The rear end of a servo motor holds the shaft's second bearing and gives the encoder its seat; lengths run rearwards from the end of the housing, which is 60 mm square with fluted corners, a 53.4 mm bore, M3 threads at (±26.5, ±16) and (±16, 26.5) and dowels at (±16, -26.5). A 22 × 7 mm bearing lies from -7 to 0, carries 67 N and must slide as the shaft warms, pushed forward by a wave washer that gives 60 N at 1.6 mm, while a 10 mm encoder hub turns in the opening behind. At 4.5 sit an encoder base of 35 mm with a 15.9 mm pilot and M2 screws at (±15, 0), and a gasketed cover, 42 mm across with a 23.4 mm wide hood out to y = 28, on M2.5 screws at (12.2, 17.5) and its quarter turns; water jets must stay out, and 50,000 are made yearly.

Bearing pocket and encoder seat must share one axis. The bearing slides and so fixes no length; the seat must instead lie at a known distance from the housing's end. So pocket, seat and the face that meets the housing are all turned on one A380 die casting, which has 0.4 mm of stock on those faces.

The plate is 2.5 mm thick. A land 2 mm higher, shaped like the cover's footprint, brings the encoder and gasket to 4.5 mm and leaves the M3 heads outside the seal.

The pocket is 22.015 mm wide, so the bearing's outer ring can slide. It runs 1.6 mm past the ring to house the wave washer, and a 16 mm bore behind it centres the encoder base. Four ribs brace the bearing boss to the spigot.

The cover's screws end in blind holes, in bosses that reach down to the spigot's depth, so none of these opens into the motor. The spigot's groove squeezes a 1 mm O-ring by 20 % in the housing's bore.

The model, in CadQuery:

```python
"""Rear shield."""

from math import cos, radians, sin, sqrt, tan
import cadquery as cq

FLANGE_W = 60
BOLT_CIRCLE = 70
RIB_T = 2
CAST_STOCK = 0.4
DRAFT_IN = 3
LEAD_IN = 0.4
HOUSING_W = FLANGE_W
FLUTE_R, FLUTE_EDGE_R = 5.5, 2
CASE_FAR, CASE_NEAR = 26.5, 16
REAR_BORE_D = 53.4
SPIGOT_L, SPIGOT_PLAY, SPIGOT_WALL = 4.5, 0.04, 2.5
ORING_GROOVE_W = 1.5
ORING_GROOVE_DEPTH = 0.78
DOWEL_D = 3
DOWEL_PLAY = 0.1
SHIELD_T = 2.5
LAND_H = 2
SHIELD_BOSS_D, SHIELD_BORE_D = 27, 16
COVER_THREAD_L, SCREW_BOSS_R = 6.4, 3.6  # blind, in bosses
REAR_BEARING = (8, 22, 7, 12.5)  # 608
SLIDING_PLAY = 0.015  # G6 pocket, greased, in which the rear bearing floats
WAVE_GAP = 1.6
ENCODER_SCREW_R = 15
COVER_HALF = 21
COVER_ARM = 15.6
COVER_CORNER_R = 3
COVER_NOTCH_R = 2
HOOD_HALF = 11.7
HOOD_FOOT = 28
COVER_SCREW_FAR, COVER_SCREW_NEAR = 17.5, 12.2
CLEARANCE = {2: 2.4, 2.5: 2.9, 3: 3.4}
TAP_DRILL = {2: 1.6, 2.5: 2.05, 3: 2.5, 4: 3.3}
PITCH = {2: 0.4, 2.5: 0.45, 3: 0.5, 4: 0.7}


def turn(point, angle):
    """A point, with whatever follows its x and y, turned about Z."""
    c, s = cos(radians(angle)), sin(radians(angle))
    return (point[0] * c - point[1] * s, point[0] * s + point[1] * c, *point[2:])


def pinwheel(*points):
    return [turn(p, 90 * k) for k in range(4) for p in points]


def slope(length, angle):
    return length * tan(radians(angle))


CASE_SCREWS = [(s * x, y) for s in (-1, 1) for x, y in ((CASE_FAR, -CASE_NEAR), (CASE_FAR, CASE_NEAR), (CASE_NEAR, CASE_FAR))]
REAR_DOWELS = [(s * CASE_NEAR, -CASE_FAR) for s in (-1, 1)]
COVER_SCREWS = pinwheel((COVER_SCREW_NEAR, COVER_SCREW_FAR))
ENCODER_SCREWS = [(s * ENCODER_SCREW_R, 0) for s in (-1, 1)]


def outline(corners):
    """A closed outline through corners (x, y) or (x, y, radius)."""
    points = [c[:2] for c in corners]
    sketch = cq.Sketch().polygon([*points, points[0]])
    for x, y, *radius in corners:
        if radius and radius[0] > 0:
            sketch = sketch.reset().vertices(cq.selectors.NearestToPointSelector((x, y, 0))).fillet(radius[0])
    return sketch.reset()


def round_piece(corners):
    """A round piece about Z, from the corners (radius, z) of its half section."""
    return cq.Workplane("XZ").placeSketch(outline(corners)).revolve(360, (0, 0, 0), (0, 1, 0))


def tapped(d, thread_depth, point=140):
    """A blind hole from z = 0 downward, with its drill point and its thread at the major diameter."""
    drill_r, depth = TAP_DRILL[d] / 2, thread_depth + 3 * PITCH[d]
    return round_piece([(0, 0), (d / 2, 0), (d / 2, -thread_depth), (drill_r, -thread_depth), (drill_r, -depth),
                        (0, -depth - drill_r / tan(radians(point / 2)))])


def spigot_profile(d, root, way):
    """The outside of a spigot from its root to its tip: O-ring groove and lead-in."""
    r, start = (d - SPIGOT_PLAY) / 2, (SPIGOT_L - ORING_GROOVE_W) / 2 - LEAD_IN / 2
    steps = [(r, 0), (r, start), (r - ORING_GROOVE_DEPTH, start), (r - ORING_GROOVE_DEPTH, start + ORING_GROOVE_W), (r, start + ORING_GROOVE_W),
             (r, SPIGOT_L - LEAD_IN), (r - LEAD_IN, SPIGOT_L)]
    return [(x, root + way * z) for x, z in steps]


def drafted(corners, start, height, angle, inset=0.0):
    """A drafted wall; corners(inset) gives its outline."""
    sections = [outline(corners(inset + slope(z, angle))).moved(cq.Location((0, 0, start + z))) for z in (0, height)]
    return cq.Workplane("XY").placeSketch(*sections).loft(ruled=True)


def housing_corners(inset=0.0):
    """Four flats with a flute at each corner, which lets a key reach the mounting screws."""
    flat, flute = HOUSING_W / 2 - inset, FLUTE_AT - inset
    return pinwheel((flat, flute, FLUTE_EDGE_R - inset), (flute, flute, FLUTE_R + inset), (flute, flat, FLUTE_EDGE_R - inset))


FLUTE_AT = BOLT_CIRCLE / 2 / sqrt(2) - FLUTE_R


def cross_corners(inset=0.0):
    """The cover's outline: a square with its corners notched out."""
    half, arm, outer, inner = COVER_HALF - inset, COVER_ARM - inset, COVER_CORNER_R - inset, COVER_NOTCH_R + inset
    return pinwheel((half, arm, outer), (arm, arm, inner), (arm, half, outer))


def land_corners(inset=0.0):
    """The footprint of the cover with its hood."""
    cross, half, side, foot = cross_corners(inset), COVER_HALF - inset, HOOD_HALF - inset, HOOD_FOOT - inset
    return [*cross[:3], (side, half, 0.85 + inset), (side, foot, 0.5 - inset), (-side, foot, 0.5 - inset), (-side, half, 0.85 + inset), *cross[3:]]


REAR_POCKET_R = (REAR_BEARING[1] + SLIDING_PLAY) / 2
SHIELD_BORE = [(REAR_POCKET_R + LEAD_IN, -REAR_BEARING[2]), (REAR_POCKET_R, LEAD_IN - REAR_BEARING[2]), (REAR_POCKET_R, WAVE_GAP),
               (SHIELD_BORE_D / 2, WAVE_GAP), (SHIELD_BORE_D / 2, SHIELD_T + LAND_H - LEAD_IN), (SHIELD_BORE_D / 2 + LEAD_IN, SHIELD_T + LAND_H)]


def rear_shield_casting():
    s = CAST_STOCK
    rim, boss, top = -SPIGOT_L - s, -REAR_BEARING[2] - s, SHIELD_T + LAND_H + s
    rim_r = REAR_BORE_D / 2 - SPIGOT_WALL
    casting = drafted(housing_corners, -s, SHIELD_T + s, DRAFT_IN)
    casting = casting.union(drafted(land_corners, SHIELD_T, LAND_H + s, DRAFT_IN + 1, -0.2))
    land_foot = casting.faces("|Z").faces(">Z[-2]").val().innerWires()[0].Edges()
    casting = casting.newObject(land_foot).fillet(0.5)
    casting = casting.cut(cq.Workplane("XY", origin=(0, 0, -s)).circle(rim_r).extrude(s))
    # Spigot and bearing boss
    casting = casting.union(round_piece([
        (0, boss), (SHIELD_BOSS_D / 2, boss), (SHIELD_BOSS_D / 2 + slope(-boss, DRAFT_IN), 0, 0.8), (rim_r - slope(-rim, DRAFT_IN + 1), 0, 0.8), (rim_r, rim),
        (REAR_BORE_D / 2 + s, rim), (REAR_BORE_D / 2 + s + slope(SPIGOT_L, DRAFT_IN), -s), (REAR_BORE_D / 2, 1), (0, 1)]))
    ribs = (
        cq.Workplane("XY")
        .polarArray((SHIELD_BOSS_D / 2 + rim_r) / 2, 30, 360, 4)
        .rect(rim_r - SHIELD_BOSS_D / 2 + 2, RIB_T + 0.4)
        .extrude(1 - SPIGOT_L, taper=DRAFT_IN + 2)
    )
    screw_bosses = (
        cq.Workplane("XY", origin=(0, 0, s))
        .pushPoints(COVER_SCREWS)
        .circle(SCREW_BOSS_R)
        .extrude(rim - s, taper=DRAFT_IN + 1)
    )
    casting = casting.union(ribs).union(screw_bosses)
    return casting.cut(round_piece([
        (0, boss), (REAR_BEARING[1] / 2 - s, boss), (REAR_BEARING[1] / 2 - s - slope(WAVE_GAP - boss, DRAFT_IN + 0.5), WAVE_GAP - s, 0.8),
        (SHIELD_BORE_D / 2 - s - 0.4, WAVE_GAP - s), (SHIELD_BORE_D / 2 - s, top), (0, top)]))


def make_rear_shield():
    far, top, boss_r = FLANGE_W, SHIELD_T + LAND_H, SHIELD_BOSS_D / 2 + 2
    # Seating face, spigot, bearing pocket and the land for encoder and cover
    shield = rear_shield_casting().cut(round_piece([
        (0, -far), (far, -far), (far, 0), *spigot_profile(REAR_BORE_D, 0, -1), (boss_r, -SPIGOT_L), (boss_r, -REAR_BEARING[2]),
        *SHIELD_BORE, (far, top), (far, far), (0, far)]))
    for points, d in ((CASE_SCREWS, CLEARANCE[3]), (REAR_DOWELS, DOWEL_D + DOWEL_PLAY), (ENCODER_SCREWS, 2)):
        shield = shield.cut(cq.Workplane("XY", origin=(0, 0, top)).pushPoints(points).circle(d / 2).extrude(-far))
    for x, y in COVER_SCREWS:
        shield = shield.cut(tapped(2.5, COVER_THREAD_L).translate((x, y, top)))
    return shield


result = make_rear_shield()
```
